The middle section of a small servo's housing, 60,000 a year, sits between two covers and carries motor, potentiometer and gears; positions are in mm from the centre of its lower rim, y toward the lead. From below come a 14 mm motor (y −7.65, face at height 11.2, boss 4 x 1, M1.6 threads at x ±5, pinion 3.84 across up to 14.9) and a potentiometer 10 x 10 x 6 (y 7.75, face at 12, bush 5 x 1.2, shaft 3, and an ear, its top at 7, for a 1.6 mm tapping screw at x −4.6, y 0.95); above stand a 6 mm bore bearing (y 7.75, from 14.75) and two 1.5 mm gear pins (y −1.05 and −7.65, gears resting at 13.4 and 18.45), and the first pin's lowest wheel, 10.56 across, meets the motor pinion at 13.4 to 14.4, under a cup gear of 6.1 bore round the second pin. The body fits a 33 x 17.5 bay, meets the top cover at 12.5, passes 1.6 mm screws at x ±6.8, y ±14.55, and bears 87 N on the first pin. It also keys into the control board, 14 wide with its top at −2.8, by a 1.1 mm notch in each long edge at y 7.75, and holds the upper half of the lead's rubber grommet, whose neck, 5.6 wide and 3 high, sits astride the lower rim.

Every gear axis should come from one piece, so I hang everything on a single 1.2 mm deck inside 1.1 mm walls. It is injection moulded in PA6-GF30, stiff enough for the pin load.

The motor's boss slips into a 4.01 mm bore. The bore runs on undrafted round the pinion, inside a 5.7 mm tower that fits within the cup gear. A window, 5.7 x 2 mm in plan, lets the first wheel reach the pinion. The mould's core forms it from below, so no slide is needed.

Below the lead-ins, the tower grips its pin over 2.2 mm, and the deck's boss grips the other over about 1.2 mm, both in 1.485 mm holes. That is too short to hold a pin upright under 87 N, so the top cover must hold the upper ends.

The bearing sits on a 5.99 mm post, bored 3.4 mm for the potentiometer's shaft. The deck stands 0.7 mm above the upper rim as a spigot for the cover, and two 1.4 mm dowels place it.

The model, in FreeCAD:

```python
"""Middle case. Heights are from the floor of the assembled servo: this case's lower rim lies at z = 6.8."""

import math
import FreeCAD as App
import Part
from FreeCAD import Vector

CASE_L, CASE_W, CASE_R = 32.5, 17, 1
WALL = 1.1
DRAFT = 0.5
LOW_SEAM_Z, TOP_SEAM_Z = 6.8, 19.3
SEAM_BREAK = 0.1
LEAD_IN = 0.3
MOULD_PLAY = 0.1
RIB_T = 0.9
ROOM_R = 0.35
SCREW_X, SCREW_Y, POST_R = 6.8, 14.55, 1.7
TONGUE_T, TONGUE_H, SIDE_TONGUE_L, END_TONGUE_L = 0.5, 0.6, 20, 7
DOWELS = [(-6.4, 2), (6.4, -11.8)]
DOWEL_D = 1.4
DOWEL_H = 2
FINE_M, PINION_TEETH, WHEEL_TEETH = 0.3, 10, 34
COARSE_M, LAST_PINION_TEETH, OUTPUT_TEETH = 0.4, 11, 33
OUTPUT_Y = CASE_L / 2 - 8.5
CENTRE_Y = OUTPUT_Y - COARSE_M * (LAST_PINION_TEETH + OUTPUT_TEETH) / 2
MOTOR_Y = CENTRE_Y - FINE_M * (PINION_TEETH + WHEEL_TEETH) / 2
FIRST_PINION_L = 2.9
SECOND_PINION_L = 3.7
THIRD_PINION_L = 5.85
PIN_D = 1.5
LONG_PIN_L = 11.8
SHORT_PIN_L = 7.8
PIN_BOSS_D = 3.3
PIN_TOP_Z = 30.45
SEAT_PLAY, SEAT_GRIP = 0.01, 0.015  # slip and press in moulded seats: their core pins are ground to size and place after the first shots
DECK_Z, DECK_T = 20, 1.2
FIRST_Z = 20.2
THIRD_Z = FIRST_Z + FIRST_PINION_L
GEAR_TOP_Z = THIRD_Z + THIRD_PINION_L
SECOND_PINION_Z = GEAR_TOP_Z - SECOND_PINION_L
TOWER_D, TOWER_Z, TOWER_ROOF = 5.7, 22.8, 0.8
WINDOW_FROM, WINDOW_TO, WINDOW_Z = 1.1, 3.1, 21.55
CRADLE_Y, CRADLE_H, CRADLE_X = -2.5, 6, 5
OUTPUT_Z = 21.55
SHOULDER_D = 6.7
BEARING_BORE = 6
BEARING_W = 2.5
MOTOR_D, MOTOR_L, MOTOR_FACE_Z = 14, 14, 18
MOTOR_BOSS_D = 4
MOTOR_SCREW_X = 5
POT_W, POT_H, POT_BUSH_D, POT_BUSH_H = 10, 6, 5, 1.2
POT_EAR, POT_EAR_D, POT_EAR_T = (-4.6, -6.8), 3.2, 1
POT_RIB_L, POT_RIB_H, POST_BORE = 7, 2, 3.4
POT_Z = DECK_Z - DECK_T
SCREW_CLEAR = 1.75
SCREW_PILOT = 1.35
POT_SCREW_L = 6
BOARD_Z = MOTOR_FACE_Z - MOTOR_L
BOARD_KEY_X = 6.3
BOARD_KEY_H = 0.7
LEDGE_X = 5.6
NECK_W = 5.6
NECK_H = 3
GROMMET_SQUEEZE = 0.4  # this case and the bottom cover press a quarter out of the rubber over the lead, which relieves its joints
LEAN = math.tan(math.radians(DRAFT))
SEAM_INSET = (TOP_SEAM_Z - LOW_SEAM_Z) * LEAN
CORNERS = [(sx * SCREW_X, sy * SCREW_Y) for sx in (-1, 1) for sy in (-1, 1)]
MOTOR_SCREWS = [(s * MOTOR_SCREW_X, MOTOR_Y) for s in (-1, 1)]
POT_SCREW = (POT_EAR[0], OUTPUT_Y + POT_EAR[1])
GROMMET_Y = CASE_L / 2 - WALL / 2
ORIGIN, X_DIR, Z_DIR = Vector(0, 0, 0), Vector(1, 0, 0), Vector(0, 0, 1)


def half_section(points):
    """Half of a turned piece's section, from (radius, height) corners."""
    return Part.Face(Part.makePolygon([Vector(r, 0, z) for r, z in points + points[:1]]))


def rectangle(x1, x2, y1, y2, z):
    return Part.makePolygon([Vector(x, y, z) for x, y in ((x1, y1), (x2, y1), (x2, y2), (x1, y2), (x1, y1))])


def rounded(corners, z):
    """A closed wire at height z, from square (x, y, radius) corners."""
    points = [Vector(x, y, z) for x, y, r in corners]
    arcs = []
    for i, (x, y, r) in enumerate(corners):
        p = points[i]
        start = p + (points[i - 1] - p).normalize() * r
        end = p + (points[(i + 1) % len(points)] - p).normalize() * r
        centre = start + end - p
        arcs.append((start, centre + (p - centre).normalize() * r, end))
    edges = []
    for i, arc in enumerate(arcs):
        edges.append(Part.LineSegment(arcs[i - 1][2], arc[0]).toShape())
        edges.append(Part.Arc(*arc).toShape())
    return Part.Wire(edges)


def outline(z, inset=0.0):
    x, y, r = CASE_W / 2 - inset, CASE_L / 2 - inset, CASE_R - inset
    return rounded([(x, -y, r), (x, y, r), (-x, y, r), (-x, -y, r)], z)


def room(z, inset=0.0, corner_r=ROOM_R):
    """The inside of the case at height z, between the four screw posts."""
    half_w, half_l = CASE_W / 2 - WALL - inset, CASE_L / 2 - WALL - inset
    pad_r = POST_R + inset
    pad_x, pad_y = SCREW_X - pad_r, SCREW_Y - pad_r
    quarter = [(half_w, pad_y, corner_r), (pad_x, pad_y, pad_r), (pad_x, half_l, corner_r)]
    corners = quarter + [(-x, y, r) for x, y, r in reversed(quarter)]
    corners += [(-x, -y, r) for x, y, r in quarter] + [(x, -y, r) for x, y, r in reversed(quarter)]
    return rounded(corners, z)


def room_core(z, to_z):
    """The room from its open end at z, drafted toward to_z."""
    lean = abs(to_z - z) * LEAN
    return Part.makeLoft([room(z), room(to_z, lean, ROOM_R - lean)], True, True)


def tongues():
    """The lips by which the middle case laps into the bottom cover."""
    z = LOW_SEAM_Z - TONGUE_H
    lips = [Part.makeBox(TONGUE_T, SIDE_TONGUE_L, TONGUE_H, Vector(x, -SIDE_TONGUE_L / 2, z))
            for x in (CASE_W / 2 - WALL, -CASE_W / 2 + WALL - TONGUE_T)]
    lips.append(Part.makeBox(END_TONGUE_L, TONGUE_T, TONGUE_H, Vector(-END_TONGUE_L / 2, -CASE_L / 2 + WALL - TONGUE_T, z)))
    return lips


def grommet_notch():
    height = NECK_H - GROMMET_SQUEEZE
    return Part.makeBox(NECK_W, 2 * WALL, height, Vector(-NECK_W / 2, GROMMET_Y - WALL, LOW_SEAM_Z - height / 2))


def tower_window():
    """The slot through the deck that opens the motor tower toward the first wheel."""
    wires = []
    for z in (MOTOR_FACE_Z, WINDOW_Z):
        inset = (z - MOTOR_FACE_Z) * LEAN
        half_w = TOWER_D / 2 - inset
        wires.append(rectangle(-half_w, half_w, MOTOR_Y + WINDOW_FROM + inset, MOTOR_Y + WINDOW_TO - inset, z))
    return Part.makeLoft(wires, True, True)


def socket(d, depth, mouth=LEAD_IN):
    """A cored hole with its lead-in, from z = 0 upward; a deep one is drafted."""
    end = d / 2 - (depth * LEAN if depth > 3 else 0)
    section = half_section([(0, 0), (d / 2 + mouth, 0), (d / 2, mouth), (end, depth), (0, depth)])
    return section.revolve(ORIGIN, Z_DIR, 360)


def slot(a, b, d):
    """A round-ended pad under the deck, between the end centres a and b."""
    a, b = Vector(a[0], a[1], MOTOR_FACE_Z), Vector(b[0], b[1], MOTOR_FACE_Z)
    along = (b - a).normalize() * (d / 2)
    side = Vector(-along.y, along.x, 0)
    wire = Part.Wire([
        Part.Arc(a + side, a - along, a - side).toShape(),
        Part.LineSegment(a - side, b - side).toShape(),
        Part.Arc(b - side, b + along, b + side).toShape(),
        Part.LineSegment(b + side, a + side).toShape(),
    ])
    return Part.Face(wire).extrude(Vector(0, 0, POT_Z - MOTOR_FACE_Z))


def cradle_section(z, inset=0.0):
    """The +X half of the motor's cradle at height z."""
    half_t = RIB_T / 2 + CRADLE_H * LEAN - inset
    low, high = CRADLE_Y - half_t, CRADLE_Y + half_t
    inner, outer = CRADLE_X + inset, (CASE_W - WALL) / 2 - inset
    r = MOTOR_D / 2 + MOULD_PLAY + inset
    centre = Vector(0, MOTOR_Y, z)
    a = Vector(inner, MOTOR_Y + math.sqrt(r ** 2 - inner ** 2), z)
    b = Vector(math.sqrt(r ** 2 - (low - MOTOR_Y) ** 2), low, z)
    middle = centre + ((a + b) * 0.5 - centre).normalize() * r
    c, d, e = Vector(outer, low, z), Vector(outer, high, z), Vector(inner, high, z)
    edges = [Part.Arc(a, middle, b).toShape()]
    edges += [Part.LineSegment(p, q).toShape() for p, q in ((b, c), (c, d), (d, e), (e, a))]
    return Part.Wire(edges)


def board_rib():
    """Along the +X wall, from the deck down to the board, where a key enters the board's notch."""
    tongue_z, wall_x = LOW_SEAM_Z - TONGUE_H, CASE_W / 2 - WALL
    wires = []
    for z in (POT_Z, tongue_z):
        lean = (z - tongue_z) * LEAN
        half_t = RIB_T / 2 + lean
        wires.append(rectangle(LEDGE_X - lean, wall_x + TONGUE_T / 2 + lean, OUTPUT_Y - half_t, OUTPUT_Y + half_t, z))
    rib = Part.makeLoft(wires, True, True)
    end_x, y = wall_x - 2 * MOULD_PLAY, OUTPUT_Y - RIB_T / 2
    ledge = Part.makeBox(end_x - LEDGE_X, RIB_T, tongue_z - BOARD_Z, Vector(LEDGE_X, y, BOARD_Z))
    key_z = BOARD_Z - BOARD_KEY_H
    key = Part.makeBox(end_x - BOARD_KEY_X, RIB_T, BOARD_KEY_H, Vector(BOARD_KEY_X, y, key_z))
    key = key.makeChamfer(2 * MOULD_PLAY, [e for e in key.Edges if e.CenterOfMass.z < key_z + 0.01])
    return rib.multiFuse([ledge, key]).removeSplitter()


rib, dowel_r, dowel_z = board_rib(), DOWEL_D / 2, DECK_Z + DOWEL_H
tip_r = dowel_r - (DOWEL_H - 2 * LEAD_IN) * LEAN
dowel = half_section([(0, TOP_SEAM_Z), (dowel_r, TOP_SEAM_Z), (dowel_r, DECK_Z + LEAD_IN), (tip_r, dowel_z - LEAD_IN), (tip_r - LEAD_IN, dowel_z), (0, dowel_z)]).revolve(ORIGIN, Z_DIR, 360)

case = Part.makeLoft([outline(LOW_SEAM_Z), outline(TOP_SEAM_Z, SEAM_INSET)], True, True)
# The deck stands proud, as the top cover's spigot
spigot = Part.Face(room(TOP_SEAM_Z, SEAM_INSET + MOULD_PLAY)).extrude(Vector(0, 0, DECK_Z - TOP_SEAM_Z))
spigot = spigot.makeChamfer(LEAD_IN, [e for e in spigot.Edges if e.CenterOfMass.z > DECK_Z - 0.01])
case = case.fuse(spigot)
case = case.cut(room_core(LOW_SEAM_Z, POT_Z))
case = case.cut(grommet_notch())
added = tongues()

# Over the deck: the dowels, the lower bearing's post, the centre pin's boss and the motor tower
added += [dowel.translated(Vector(x, y, 0)) for x, y in DOWELS]
post_r, post_top = (BEARING_BORE - SEAT_PLAY) / 2, OUTPUT_Z + BEARING_W
post = half_section([(0, DECK_Z), (SHOULDER_D / 2, DECK_Z), (SHOULDER_D / 2, OUTPUT_Z), (post_r, OUTPUT_Z), (post_r, post_top - LEAD_IN), (post_r - LEAD_IN, post_top), (0, post_top)])
added.append(post.revolve(ORIGIN, Z_DIR, 360).translated(Vector(0, OUTPUT_Y, 0)))
added.append(Part.makeCylinder(PIN_BOSS_D / 2, FIRST_Z - DECK_Z, Vector(0, CENTRE_Y, DECK_Z)))
added.append(Part.makeCylinder(TOWER_D / 2, TOWER_Z - DECK_Z, Vector(0, MOTOR_Y, DECK_Z)))
added.append(Part.makeCylinder(PIN_BOSS_D / 2, SECOND_PINION_Z - TOWER_Z, Vector(0, MOTOR_Y, TOWER_Z)))

# Under the deck: the motor's seat and cradle, the potentiometer's ribs and screw boss, the board's ribs
added.append(slot(MOTOR_SCREWS[0], MOTOR_SCREWS[1], PIN_BOSS_D))
added.append(Part.makeCylinder(TOWER_D / 2 + WALL, POT_Z - MOTOR_FACE_Z, Vector(0, MOTOR_Y, MOTOR_FACE_Z)))
added.append(slot((0, MOTOR_Y), (0, CENTRE_Y), PIN_BOSS_D))
cradle = Part.makeLoft([cradle_section(POT_Z), cradle_section(POT_Z - CRADLE_H, CRADLE_H * LEAN)], True, True)
added += [cradle, cradle.mirror(ORIGIN, X_DIR)]
rib_x, rib_y, rib_z = POT_W / 2 + MOULD_PLAY, OUTPUT_Y - POT_RIB_L / 2, POT_Z - POT_RIB_H
rib_end = [(rib_x, POT_Z), (rib_x + RIB_T, POT_Z), (rib_x + RIB_T, rib_z), (rib_x + LEAD_IN, rib_z), (rib_x, rib_z + LEAD_IN), (rib_x, POT_Z)]
pot_rib = Part.Face(Part.makePolygon([Vector(x, rib_y, z) for x, z in rib_end])).extrude(Vector(0, POT_RIB_L, 0))
added += [pot_rib, pot_rib.mirror(ORIGIN, X_DIR)]
ear_h = POT_H - POT_EAR_T
added.append(Part.makeCone(POT_EAR_D / 2, POT_EAR_D / 2 - ear_h * LEAN, ear_h, Vector(*POT_SCREW, POT_Z), Vector(0, 0, -1)))
added += [rib, rib.mirror(ORIGIN, X_DIR)]
case = case.multiFuse(added).removeSplitter()

# Cored from below. The motor's boss is a slip fit, which sets the first mesh; the bore runs on undrafted round the pinion
boss_r = (MOTOR_BOSS_D + SEAT_PLAY) / 2
cores = [
    Part.makeCone(boss_r + LEAD_IN, boss_r, LEAD_IN, Vector(0, MOTOR_Y, MOTOR_FACE_Z)),
    Part.makeCylinder(boss_r, TOWER_Z - TOWER_ROOF - MOTOR_FACE_Z, Vector(0, MOTOR_Y, MOTOR_FACE_Z)),
    tower_window(),
    socket(POT_BUSH_D + MOULD_PLAY, POT_BUSH_H + MOULD_PLAY).translated(Vector(0, OUTPUT_Y, POT_Z)),
    socket(POST_BORE, post_top - POT_Z).translated(Vector(0, OUTPUT_Y, POT_Z)),
    socket(SCREW_PILOT, POT_SCREW_L - POT_EAR_T + 2 * LEAD_IN).translated(Vector(*POT_SCREW, POT_Z - POT_H + POT_EAR_T)),
]
for x, y in CORNERS:
    cores.append(socket(SCREW_CLEAR + 2 * SEAM_INSET, TOP_SEAM_Z - LOW_SEAM_Z, SEAM_BREAK).translated(Vector(x, y, LOW_SEAM_Z)))
# Cored from above
for x, y in MOTOR_SCREWS:
    core = socket(SCREW_CLEAR, DECK_Z - MOTOR_FACE_Z, SEAM_BREAK)
    cores.append(core.rotated(ORIGIN, X_DIR, 180).translated(Vector(x, y, DECK_Z)))
for y, top, length in ((CENTRE_Y, FIRST_Z, LONG_PIN_L), (MOTOR_Y, SECOND_PINION_Z, SHORT_PIN_L)):
    core = socket(PIN_D - SEAT_GRIP, top - PIN_TOP_Z + length)
    cores.append(core.rotated(ORIGIN, X_DIR, 180).translated(Vector(0, y, top)))
for core in cores:
    case = case.cut(core)

result = case.removeSplitter()
Part.show(result)
```
